A hose bundle crosses a robot's elbow on a curved steel saddle, and this part holds the saddle up. It stands on a round steel foot plate, 72 mm across, whose top face is the datum. Four M5 cap screws sit in that plate on a 54 mm circle and must stay reachable. The saddle's floor is 2 mm sheet bent to a cylinder, 100 mm radius on its underside, with the crown of that underside 239 mm above the datum. Neither joint need ever come apart.

The bundle is 42 mm across and may drag on the saddle with 100 N from any side. The top should then move less than 0.5 mm. 300 a year, for a welding shop.

The drag can come from any side, so a round tube is right: equally stiff all round and no corners for the hoses. Both neighbours are steel and the joints are permanent, so I weld them and make this of S235.

The force acts at the bundle's middle, 239 + 2 + 21 = 262 mm up, and gives 26 N m at the foot. A 28 x 2 mm tube has a section modulus of 992 mm³, so the stress is 26 MPa. The top moves about 0.2 mm. At 28 mm across, almost 9 mm is left between the tube and each screw head for the weld and the key.

Both ends are sawn square. The saddle's curve touches the tube's end 14 mm off centre, where it lies 100 - √(100² - 14²) = 1 mm below the crown. So the length is 238 mm, and the weld bridges the 1 mm gap. Shaping the end to the curve would add an operation for nothing.

CAD program (CadQuery, mm):

```python
"""Post."""

import cadquery as cq

POST_D = 28
POST_WALL = 2
POST_L = 238

result = (
    cq.Workplane("XY")
    .circle(POST_D / 2)
    .circle(POST_D / 2 - POST_WALL)
    .extrude(POST_L)
)
```
